A flip-aside optic must rest firmly against either of two stops 90 degrees apart, and this sleeve in its hinge gives it those rest positions. The sleeve turns with the optic. Distances run forward from the rear face of the optic's hinge knuckle. The knuckle has a 9 mm bore, and at its rear a recess 1.5 mm deep, bounded on one side by a straight step 4.85 mm from the hinge axis. A fixed lug stands 0.05 mm behind that face. Through the middle passes a 4.94 mm shaft that slides but cannot turn. It carries a hardened cross pin, 2.5 mm in diameter and 8 mm long, which rests with its centre at 16.0 mm and can move 0.9 mm forward. A spring pulls the pin rearward with about 125 N. The hinge is greased and sees rain and grit. 1,500 a year.

The pin rubs over this part at every flip under 125 N or more, so it is 42CrMo4: turned, milled, hardened, ground on the outside and phosphated to hold grease.

Four notches in the front end serve the pin's two ends in both positions. They are 1.3 mm deep with flanks at 30 degrees, so a push on the optic cams the pin out. Each notch is set 0.6 mm past its stop. The pin therefore never reaches the bottom but rests on a flank, and presses the optic onto the stop with about 125 × tan 30° × 3.25 mm = 0.23 N·m. That removes the play.

The sleeve is 15.5 mm long and 8.95 mm outside, to be bonded in the 9 mm bore. A 12.4 mm flange fills the rear recess, and a flat on it, 4.8 mm from the axis, keys against the step. An undercut beside the flange gives the grinding wheel its run-out.

The part in CadQuery (millimetres):

```python
"""Notched sleeve."""

from math import radians, sqrt, tan
import cadquery as cq

HINGE_BORE = 9
SHAFT_D = 5
SLEEVE_D, SLEEVE_LENGTH = HINGE_BORE - 0.05, 15.5
FLANGE_D, FLANGE_T, FLANGE_FLAT = 12.4, 1.5, 4.8  # the flat keys it against the step in the knuckle
UNDERCUT_R, UNDERCUT_L = 0.5, 2  # run-out for the grinding wheel
NOTCH_DEPTH, NOTCH_FLANK, NOTCH_LEAD = 1.3, 30, 0.6  # each notch lies 0.6 past its stop, so that the pin rests along a flank
NOTCHES = [(0, NOTCH_LEAD), (90, -NOTCH_LEAD), (180, NOTCH_LEAD), (270, -NOTCH_LEAD)]

outer_r, inner_r = SLEEVE_D / 2, SHAFT_D / 2
arc_mid = UNDERCUT_R / sqrt(2)

sleeve = (
    cq.Workplane("XZ")
    .moveTo(inner_r, 0)
    .lineTo(FLANGE_D / 2, 0)
    .lineTo(FLANGE_D / 2, FLANGE_T)
    .lineTo(outer_r, FLANGE_T)
    .threePointArc(
        (outer_r - arc_mid, FLANGE_T + UNDERCUT_R - arc_mid),
        (outer_r - UNDERCUT_R, FLANGE_T + UNDERCUT_R),
    )
    .lineTo(outer_r, FLANGE_T + UNDERCUT_L)
    .lineTo(outer_r, SLEEVE_LENGTH)
    .lineTo(inner_r, SLEEVE_LENGTH)
    .close()
    .revolve(360, (0, 0, 0), (0, 1, 0))
)

flat = cq.Workplane("XY", origin=(FLANGE_FLAT, 0, 0)).box(
    3, FLANGE_D, 2 * FLANGE_T, centered=(False, True, True)
)
sleeve = sleeve.cut(flat)

half = NOTCH_DEPTH / tan(radians(NOTCH_FLANK))
for angle, lead in NOTCHES:
    notch = (
        cq.Workplane("YZ", origin=(0, 0, SLEEVE_LENGTH))
        .polyline([(lead - half, 0), (lead + half, 0), (lead, -NOTCH_DEPTH)])
        .close()
        .extrude(SLEEVE_D)
        .rotate((0, 0, 0), (0, 0, 1), angle)
    )
    sleeve = sleeve.cut(notch)

result = sleeve
```
